Please design the upright wall between the laptop side and the adapter side of a charging cabinet. Both long faces of the cabinet are open, so this wall must also keep it square against a 150 N push along the worktop.

Heights are from the wall's lower edge, x from mid-length.
- Ends: inner faces at x = ±553.5, with housings 8 deep and 18.2 wide. The floor has a similar groove; its top is at 8.
- Worktop underside at 739.
- On the laptop side an 18 thick shelf, centred at 370, enters the wall by 8 and puts 125 N on it.
- On the adapter side, two outlet strips 952 long and 38 high, centred at 412 and 233. Their clips take 3 mm screws at x = ±307 and ±333. Two cord clamps take 4.8 mm screws at x = ±236, height 338.

Charging leads, with plugs up to 30 mm across, must reach any laptop along both levels. 300 a year, indoors.

The wall has to be stiff and still let leads through almost anywhere along it. I use one sheet of 18 mm maple-faced plywood, 1123 x 739 mm, routed and varnished, and glued into the ends and floor.

Two slots, 1002 mm long and 50 mm high, serve the two levels. They start 4 mm above the outlet strips, so a lead goes over its strip and straight through. A row of separate holes would tie each lead to one place.

The slots leave 60.5 mm of panel at each end. There a 150 N push is shared by 2 x 60.5 x 18 = 2178 mm², about 0.07 MPa. The slot ends are round, and 1 mm chamfers on both faces protect the leads.

The shelf's groove is 18.2 mm wide and 8 mm deep, leaving 10 mm. It lies about 55 mm from either slot, so neither weakens the other. Screw pilots are 15 mm deep and stay clear of the groove.

CAD program (OpenSCAD, mm):

```openscad
// Partition. Adapter side up. Z values are heights above the ground; the wall's lower edge is at WALL_Z.

$fn = 96;
eps = 0.01;

TOP_T = 32;
HEIGHT = 914;
CASE_L = 1143;
BASE_Z = 133;
PLY = 18;
EASE = 1;
GLUE_GAP = 0.2;
HOUSING = 8;  // glued housings and rebates
HOUSING_W = PLY + GLUE_GAP;
INSIDE_L = CASE_L - 2 * PLY;
HOUSED_L = INSIDE_L + 2 * HOUSING;
FLOOR_Z = BASE_Z + PLY;
TOP_Z = HEIGHT - TOP_T;
PILOT = [[3, 2], [3.5, 2.5], [4, 2.8], [4.8, 3.4]];  // by screw size
PILOT_DEPTH = 15;
WALL_Z = FLOOR_Z - HOUSING;
WALL_H = TOP_Z - WALL_Z;
SLOT_L = 1002;
SLOT_H = 50;
SLOT_ZS = [603, 424];
SHELF_Z = 504;
STRIP_ZS = [555, 376];
CLIP_XS = [-320, 320];
CLIP_SCREW_XS = [-13, 13];
CLIP_SCREWS = [for (z = STRIP_ZS, x = CLIP_XS, u = CLIP_SCREW_XS) [x + u, z]];
CLAMP_SCREW = 34;
CLAMP_X = 236;
CLAMP_Z = 515;
CLAMP_SCREWS = [for (x = [CLAMP_X, -CLAMP_X]) [x, CLAMP_Z - CLAMP_SCREW]];

module slot_layer(h, r1, r2) {
    hull()
        for (side = [-1, 1])
            translate([side * (SLOT_L - SLOT_H) / 2, 0, 0])
                cylinder(h = h, r1 = r1, r2 = r2);
}

// Through slot with both rims eased
module slot() {
    r = SLOT_H / 2;
    translate([0, 0, -eps])
        slot_layer(PLY + 2 * eps, r, r);
    translate([0, 0, -eps])
        slot_layer(EASE + eps, r + EASE + eps, r);
    translate([0, 0, PLY - EASE])
        slot_layer(EASE + eps, r, r + EASE + eps);
}

module housing() {
    translate([-HOUSED_L / 2 - eps, SHELF_Z + PLY / 2 - WALL_Z - HOUSING_W / 2, -eps])
        cube([HOUSED_L + 2 * eps, HOUSING_W, HOUSING + eps]);
}

module pilots(size, screws) {
    for (s = screws)
        translate([s[0], s[1] - WALL_Z, PLY - PILOT_DEPTH])
            cylinder(h = PILOT_DEPTH + eps, d = lookup(size, PILOT));
}

module partition() {
    difference() {
        translate([-HOUSED_L / 2, 0, 0])
            cube([HOUSED_L, WALL_H, PLY]);

        for (z = SLOT_ZS)
            translate([0, z - WALL_Z, 0])
                slot();

        housing();

        pilots(3, CLIP_SCREWS);
        pilots(4.8, CLAMP_SCREWS);
    }
}

partition();
```
